Please draw one gear that serves at both ends of a right-angle drive, on an upright shaft and on the wheel axle below it, at 1:1. The datum is where the two axes cross. Each shaft has a knurled seat of 2.6 mm that begins at a shoulder 3.6 mm across, 3.1 mm from the datum. Behind each gear, 6.50 mm from the datum, is a flat plastic face that takes its thrust; on the axle that face is 5.6 mm wide. A cover lies 5.2 mm from the axle's centre. Running torque is 12.7 mN m; a full jam gives 46 until a fuse trips. Nobody can shim the mesh in assembly. There is grease, and some dust and hair. The need is 400,000 a year.

The two fixed faces let the gear set its own mesh. It presses on until it meets the shoulder, and its hub ends 6.45 mm from the datum, so 0.05 mm of float remains before the housing takes the tooth thrust.

Sixteen teeth of module 0.5 make it 8.6 mm across, which clears the cover by 0.9 mm. The teeth run over the outer 32% of the cone, a face of 1.8 mm. At 46 mN m one tooth carries 46/3.36 = 13.7 N, or about 55 MPa at its root. That is close to acetal's strength and bearable only because the fuse ends the jam, so it has to be tested. Running stress is about 15 MPa.

Acetal is moulded for low friction on the thrust face, where a 5.6 mm hub matches the pad. The bore is 2.58 mm: barely tight, with the knurl carrying the torque.

The model, in CadQuery:

```python
"""Mitre gear."""

from math import acos, atan2, cos, degrees, hypot, pi, radians, sin, tan
import cadquery as cq

MODULE, PRESSURE, BACKLASH, ADDENDUM = 0.5, radians(20), 0.1, 0.9
MITRE = (16, 0)
MITRE_D = 2.6
PRESS = 0.02


def polar(r, angle, about=(0, 0)):
    return about[0] + r * cos(radians(angle)), about[1] + r * sin(radians(angle))


MITRE_SEAT, MITRE_BACK, MITRE_HUB_D = 3.1, 6.45, 5.6  # from the cone's apex to the gear's two ends


def spun(*profile):
    """A profile of (r, z) revolved about z."""
    return cq.Workplane("XZ").polyline(profile).close().revolve(360, (0, 0, 0), (0, 1, 0))


def flank(teeth, shift, over=0):
    """Radius and half angle of an involute tooth at its root, at the involute's start, middle and end."""
    pitch = MODULE * teeth / 2
    base, root, tip = pitch * cos(PRESSURE), pitch + MODULE * (shift - 1.25), pitch + MODULE * (ADDENDUM + shift) + over
    start = max(base, root + 0.1)

    def half(r):
        angle = acos(min(1, base / r))
        return degrees((pi / 2 + 2 * shift * tan(PRESSURE) - BACKLASH / 2 / MODULE) / teeth + tan(PRESSURE) - PRESSURE - tan(angle) + angle)

    return [(r, half(r)) for r in (root, start, (start + tip) / 2, tip)]


def flanks(plane, rising, falling):
    """The outline between two flanks, each given by four points from the root up."""
    return (
        cq.Workplane(plane)
        .moveTo(*rising[0])
        .lineTo(*rising[1])
        .threePointArc(rising[2], rising[3])
        .lineTo(*falling[3])
        .threePointArc(falling[2], falling[1])
        .lineTo(*falling[0])
        .close()
        .val()
    )


def bevel(gear, mate, toe, seat, back):
    """A straight bevel gear under its apex, teeth up. toe: the small end's share of the cone; seat, back: depths of its two faces."""
    (teeth, shift), cone = gear, atan2(gear[0], mate[0])
    reach, virtual = MODULE * hypot(teeth, mate[0]) / 2, teeth / cos(cone)

    def heel(height, share=1):
        return share * (reach * sin(cone) + height * cos(cone)), share * (height * sin(cone) - reach * cos(cone))

    tip, dish = MODULE * (ADDENDUM + shift), MODULE * (shift - 1.6)
    back_cone = cq.Plane(origin=(heel(0)[0], 0, heel(0)[1]), xDir=(cos(cone), 0, sin(cone)), normal=(sin(cone), 0, -cos(cone)))
    sides = [[polar(r, side * (180 / virtual - a), (-MODULE * virtual / 2, 0)) for r, a in flank(virtual, shift, 0.11)] for side in (1, -1)]
    gap = flanks(back_cone, *sides)
    cutter = cq.Solid.makeLoft([gap.scale(share) for share in (0.5, 1.4)], True)
    gaps = cq.Workplane("XY").polarArray(0, 180 / teeth, 360, teeth).eachpoint(lambda loc: cutter.moved(loc))

    blank = spun((0, -back), (heel(tip)[0], -back), heel(tip), heel(tip, toe), (heel(dish, toe)[0], -seat), (0, -seat))
    return blank.cut(gaps)


MITRE_RIM = 5.6

hub = MITRE_HUB_D / 2
bore, lead = (MITRE_D - PRESS) / 2, 0.2

result = (
    bevel(MITRE, MITRE, 0.68, MITRE_SEAT, MITRE_RIM)
    .union(spun((0, -MITRE_RIM), (hub, -MITRE_RIM), (hub - 0.02, 0.2 - MITRE_BACK), (hub - 0.2, -MITRE_BACK), (0, -MITRE_BACK)))
    .cut(spun((0, -MITRE_SEAT), (bore + lead, -MITRE_SEAT), (bore, -MITRE_SEAT - lead), (bore, -MITRE_BACK), (0, -MITRE_BACK)))
)
```
